- Spring at the side of a robot vacuum cleaner. It centres the floating bumper and takes up its rattle.
- It sits on a flat pad of the body, 11 mm long, with two pilots for 2.2 mm screws, 6 mm apart along the pad.
- Datum: pad centre, which lies 155.1 mm to the side of the body's axis and 15 mm ahead of it.
- The bumper's smooth inner face is an arc of 163.15 mm radius about the body's axis.
- Push wanted at rest: 0.5 to 1 N. The bumper moves up to 2 mm sideways toward the pad, and slides 3.5 mm rearward along the spring.
- About 300,000 bumps in a lifetime, in household dust.
- Height available: 12 mm.
- 600,000 a year, the same piece left and right.

A gentle push over a few millimetres suits a flat cantilever better than a coil, which would need a seat in the bumper.

Stainless 301 strip, 0.3 × 6 mm, is stamped in a progressive die. Two 2.4 mm holes hold it, so it can't turn on its pad. The arm touches the bumper 31 mm ahead of the pad's centre, 25.5 mm beyond the pad's edge. There its rate is 3 × 190,000 × 0.0135 / 25.5³ = 0.46 N/mm.

The die bends the arm 1.5 mm further out than it sits, which gives 0.7 N at rest. Sideways travel adds 2 mm, and the curved face another 1.1 mm as it slides rearward. The force is then 2.1 N and the stress at the pad's edge 54 N mm / 0.09 mm³ = 600 MPa. Hard-rolled 301 has room above that; the life is still to be tested.

The last 4 mm turn back toward the body, so a rounded bend slides on the bumper and no edge scrapes it. The piece is symmetrical in its height, so one part serves both sides.

The model, in CadQuery:

```python
"""Side leaf spring, drawn as it sits against the resting bumper; free, its arm stands 1.5 mm further out where it touches.
The origin is the pad's centre; X runs ahead, Z out to the bumper, and the robot's height lies along Y."""

import math
import cadquery as cq

SIDES = (1, -1)  # left, right
DRAFT = 0.55
SMALL_CLEAR = 2.4
BUMPER_R = 166
BUMPER_Z = 19
BUMPER_WALL = 3
LEAF = 0.3
LEAF_WIDTH = 6
LEAF_Z = 38
LEAF_RADIUS = 2.4
SIDE_PAD_X, SIDE_PAD_Y, SIDE_LEAF_SCREW, SIDE_LEAF_REACH = 155.1, -15, 3, 31


def polar(radius, angle, about=(0, 0)):
    return about[0] + radius * math.cos(math.radians(angle)), about[1] + radius * math.sin(math.radians(angle))


def lean(height, draft=DRAFT):
    """How far a drafted wall moves over this height."""
    return height * math.tan(math.radians(draft))


def outline(plane, corners):
    """A closed profile through corners (x, y, radius), from a sharp one."""
    points = [cq.Vector(x, y) for x, y, _ in corners]
    profile = plane.moveTo(points[0].x, points[0].y)
    for k in range(1, len(corners)):
        point, radius = points[k], corners[k][2]
        if not radius:
            profile = profile.lineTo(point.x, point.y)
            continue
        back, ahead = ((p - point).normalized() for p in (points[k - 1], points[(k + 1) % len(points)]))
        half = math.acos(back.dot(ahead)) / 2
        reach, rise = radius / math.tan(half), radius / math.sin(half) - radius
        start, middle, end = point + back * reach, point + (back + ahead).normalized() * rise, point + ahead * reach
        profile = profile.lineTo(start.x, start.y).threePointArc((middle.x, middle.y), (end.x, end.y))
    return profile.close()


def leaf_path():
    """Corners (along, out) of a leaf's rear face: the screwed root, an arm to the bumper, and a tip turned back."""
    inside = BUMPER_R - BUMPER_WALL + lean(LEAF_Z - LEAF_WIDTH / 2 - BUMPER_Z) - LEAF
    root, reach = SIDE_LEAF_SCREW + 4, SIDE_LEAF_REACH
    out = math.sqrt(inside ** 2 - (SIDE_LEAF_REACH - SIDE_PAD_Y) ** 2) - SIDE_PAD_X
    return [(-root, 0), (root, 0), (reach, out + 0.1), polar(4, -32, (reach, out + 0.1))]


path = [cq.Vector(*corner) for corner in leaf_path()]
ways = [(b - a).normalized() for a, b in zip(path, path[1:])]
rear, front = [], []
for point, before, after in zip(path, ways[:1] + ways, ways + ways[-1:]):
    turn = before.cross(after).z
    normal = cq.Vector(0, 0, 1).cross(before + after) * (1 / (1 + before.dot(after)))
    radii = (0, 0) if abs(turn) < 1e-9 else (LEAF_RADIUS, LEAF_RADIUS + LEAF) if turn < 0 else (LEAF_RADIUS + LEAF, LEAF_RADIUS)
    rear.append((point.x, point.y, radii[0]))
    front.append((point.x + LEAF * normal.x, point.y + LEAF * normal.y, radii[1]))

leaf = outline(cq.Workplane("XZ", origin=(0, LEAF_WIDTH / 2, 0)), rear + front[::-1]).extrude(LEAF_WIDTH)
leaf = leaf.edges("%LINE").filter(lambda edge: abs(edge.Length() - LEAF) < 1e-4).fillet(1)

screws = (
    cq.Workplane("XY", origin=(0, 0, -1))
    .pushPoints([(side * SIDE_LEAF_SCREW, 0) for side in SIDES])
    .circle(SMALL_CLEAR / 2)
    .extrude(2)
)

result = leaf.cut(screws)
```
